This part hangs a robot's gripper from its last wrist motor and lets it swing 90 degrees each way. The motor's output has six M3 threads and three 4 mm dowels on a 27 mm circle and lies 10 mm deep in a 36 mm bore; the gripper's side face, 10.5 mm outside the output's face, has three M4 threads 8.5 mm apart and two dowels of 3 mm, 30 mm apart, all 46 mm below the axis. Two fixed 5.5 mm screw heads, 25 mm from the axis and 30 degrees above level at front and rear, are to stop it; fixed straps limit its width to 16 mm between 33.5 and 36.5 mm from the axis, and bearing caps reach 40 mm. It bends under 8.3 N m, 35 mm below the axis; 300 a year.

Output and gripper face different depths, so a 6 mm plate carries a 33 mm spigot, 10.5 mm high, that reaches through the bore. Both are milled from one piece of 7075. The six M3 heads are sunk 5.5 mm.

The neck below is also the stop. It is 19.4 mm wide, so that its flanks meet the two screw heads at 90 degrees with 0.05 mm of play. Lower down that would strike the straps, so two 6 mm hollows narrow it to 15 mm. This waist is the weakest place: across the plate 8.3 N m give 8300 / 90 = 92 MPa, less than a fifth of the alloy's yield.

The foot starts 41 mm below the axis, 1 mm beyond the bearing caps, and is 38 mm wide to take the dowels. One dowel goes into a reamed hole and the other into a short slot, which absorbs the error in their distance.

The model, in CadQuery:

```python
"""Hand arm. x runs along the motor's axis and z points up; the output's face is at x = -19, and the arm lies outside it, toward -x."""

import math
import cadquery as cq

FINE_LEAD_IN = 0.3
STOP_PLAY = 0.05
CLEARANCE = {3: 3.4, 4: 4.5}
COUNTERBORE = {3: 6.2, 4: 7.5}
HEAD_D = 5.5  # M3 cap head
DOWEL_SLOT, DOWEL_PLAY = 0.3, 0.02  # the second pin of each pair goes into a slot: its length between centres, and its play across
FLANGE, OUT_PCD, OUT_PIN, FRONT_PCD = 33, 27, 4, 50
PIN_PROUD = 3
J7_FACE = -19
HAND_ARM_X = -29.5
HAND_ARM_T = 6
HAND_ARM_R = 17
HAND_FOOT_W = 38
HAND_TOP = -41
HAND_RING_T = 10
HAND_WAIST, HAND_WAIST_R = 15, 6  # lets the arm pass the straps at both ends of its swing
GRIP_REAR = HAND_TOP - HAND_RING_T

STOP_FLANK = FRONT_PCD / 2 * math.sin(math.radians(30)) - HEAD_D / 2 - STOP_PLAY  # half the width of a lug that meets two screw heads at 90 degrees
HAND_ROW = HAND_TOP - HAND_RING_T / 2
HAND_PIN_D = 3

OUTER_X = HAND_ARM_X - HAND_ARM_T
OUTER = cq.Plane(origin=(OUTER_X, 0, 0), xDir=(0, 0, 1), normal=(-1, 0, 0))  # local x is up, local y is y

# The lug, its waist and the foot
waist_y = HAND_WAIST / 2 + HAND_WAIST_R
waist_z = HAND_TOP + HAND_WAIST_R
waist_start = waist_z + math.sqrt(HAND_WAIST_R**2 - (waist_y - STOP_FLANK) ** 2)
lug = (
    cq.Workplane("YZ", origin=(OUTER_X, 0, 0))
    .moveTo(0, 0)
    .lineTo(STOP_FLANK, 0)  # meets the two fixed screw heads
    .lineTo(STOP_FLANK, waist_start)
    .threePointArc((HAND_WAIST / 2, waist_z), (waist_y, HAND_TOP))
    .lineTo(HAND_FOOT_W / 2, HAND_TOP)
    .lineTo(HAND_FOOT_W / 2, GRIP_REAR)
    .lineTo(0, GRIP_REAR)
    .close()
    .extrude(HAND_ARM_T)
    .mirror("XZ", union=True)
    .edges("|X and (>Y or <Y)")
    .fillet(1)
)

arm = (
    cq.Workplane("YZ", origin=(OUTER_X, 0, 0))
    .circle(HAND_ARM_R + 0.5)
    .extrude(HAND_ARM_T)
    .union(lug)
    .edges("|X")
    .edges(cq.selectors.BoxSelector((OUTER_X - 1, -STOP_FLANK - 1, -HAND_ARM_R), (HAND_ARM_X + 1, STOP_FLANK + 1, -1)))
    .fillet(3.5)
)

# A round boss that rises to the output's face
boss = (
    cq.Workplane("YZ", origin=(HAND_ARM_X, 0, 0))
    .circle(FLANGE / 2)
    .extrude(J7_FACE - HAND_ARM_X)
    .faces(">X")
    .edges()
    .chamfer(FINE_LEAD_IN)
)
arm = arm.union(boss)

# Six screws and three reamed dowel holes, to the actuator's output flange.
arm = (
    arm.copyWorkplane(cq.Workplane(OUTER))
    .polarArray(OUT_PCD / 2, 30, 360, 6)
    .cboreHole(CLEARANCE[3], COUNTERBORE[3], 5.5)
)
arm = (
    arm.copyWorkplane(cq.Workplane("YZ", origin=(J7_FACE, 0, 0)))
    .polarArray(OUT_PCD / 2, 90, 360, 3)
    .hole(OUT_PIN, PIN_PROUD + 1.5)
)

# Screws to the hand
arm = (
    arm.copyWorkplane(cq.Workplane(OUTER))
    .pushPoints([(HAND_ROW, y) for y in (-8.5, 0, 8.5)])
    .cboreHole(CLEARANCE[4], COUNTERBORE[4], 3.5)
)

# To go over the pair of dowels: a hole reamed to size, and a slot that points to it.
arm = arm.copyWorkplane(cq.Workplane(OUTER)).pushPoints([(HAND_ROW, -15)]).hole(HAND_PIN_D)
slot_w = HAND_PIN_D + DOWEL_PLAY
slot = (
    cq.Workplane("YZ", origin=(OUTER_X, 0, 0))
    .pushPoints([(15, HAND_ROW)])
    .slot2D(DOWEL_SLOT + slot_w, slot_w)
    .extrude(HAND_ARM_T)
)

result = arm.cut(slot)
```
